When a syringe pump withdraws, the barrel tries to follow the plunger. This part must trap the barrel's flange against the rear face of the syringe holder, for flanges up to 6 mm thick, set by hand.

Take the deck as z = 0, the channel's middle as x = 0 and the holder's rear face as y = 0, with y to the rear.
- Holder: 80 mm wide, 38 high, with a 90 degree V in its top, apex at z = 23.5.
- Each side has a groove 2 mm deep from z = 12 to 24, with an M4 thumbscrew at y = -10, z = 18. The grooves' rear corners are bevelled by 1.5 mm.
- Behind the face run two 9.5 mm rods at x = ±29, z = 31, and an 8 mm screw at x = 0, z = 13.

The flange pulls with up to 75 N, about 11 mm either side of the middle. 1,000 a year; wiped with ethanol.

A plate behind the flange with two arms along the holder's sides does the job in one piece of 1.5 mm sheet, laser-cut and bent.

The plate's V matches the holder's, so the plunger passes and the flange is caught. It is 44.4 mm wide and rises between the rods with 2 mm to spare on each side. Lower down, necks 11.5 mm high pass under the rods to the arms. An 11 mm hole clears the screw.

The weakest section is the middle, where V and hole leave 11 mm of height. Bending there is 37.5 x 28 / 4.1, about 250 MPa. Annealed 304 would yield, so it is grade 420, hardened after bending and then blackened.

The arms run in the grooves with 0.15 mm of play a side, which keeps the plate square. Slots 10 x 4.5 mm give exactly 6 mm of travel on the M4 screws. The bends have an inner radius of 2.25 mm, 1.5 thicknesses, and the bevelled corners make room for them.

The part in CadQuery (millimetres):

```python
"""Flange bracket."""

import cadquery as cq

SCREW_Z = 13
SCREW_HOLE = 11
SHEET_T = 1.5
BEND_R = 2.25
HOLDER_W = 80
HOLDER_H = 38
VEE = 14.5
GROOVE_Z = 18
GROOVE_DEEP = 2
SIDE_SCREW_IN = 10
BRACKET_TRAVEL = 6
BRACKET_SLOT = 4.5
WEB_X = 22.2
ARM_L, ARM_W, ARM_PLAY, FLANGE_BOTTOM = 24, 11.5, 0.15, 1.5
ARM_X = HOLDER_W / 2 - GROOVE_DEEP + ARM_PLAY


def flange_plate():
    """The flange bracket's upright face, between the guide rods."""
    plate = (
        cq.Workplane("XZ")
        .center(0, (FLANGE_BOTTOM + HOLDER_H) / 2)
        .rect(2 * WEB_X, HOLDER_H - FLANGE_BOTTOM)
        .extrude(-SHEET_T)
        .edges("|Y")
        .fillet(1)
    )
    vee = (
        cq.Workplane("XZ")
        .polyline([(0, HOLDER_H - VEE), (VEE, HOLDER_H), (-VEE, HOLDER_H)])
        .close()
        .extrude(-SHEET_T)
    )
    screw = cq.Workplane("XZ").center(0, SCREW_Z).circle(SCREW_HOLE / 2).extrude(-SHEET_T)
    return plate.cut(vee).cut(screw)


outer_r = BEND_R + SHEET_T
arm = (
    cq.Workplane("XY", origin=(0, 0, GROOVE_Z))
    .moveTo(WEB_X, 0)
    .lineTo(ARM_X - BEND_R, 0)
    .tangentArcPoint((BEND_R, -BEND_R))
    .lineTo(ARM_X, -ARM_L)
    .lineTo(ARM_X + SHEET_T, -ARM_L)
    .lineTo(ARM_X + SHEET_T, -BEND_R)
    .tangentArcPoint((-outer_r, outer_r))
    .lineTo(WEB_X, SHEET_T)
    .close()
    .extrude(ARM_W / 2, both=True)
)

slot = (
    cq.Workplane("YZ")
    .center(-SIDE_SCREW_IN - BRACKET_TRAVEL / 2, GROOVE_Z)
    .slot2D(BRACKET_TRAVEL + 4, BRACKET_SLOT)
    .extrude(HOLDER_W, both=True)
)

result = flange_plate().union(arm).union(arm.mirror("YZ")).cut(slot)
```
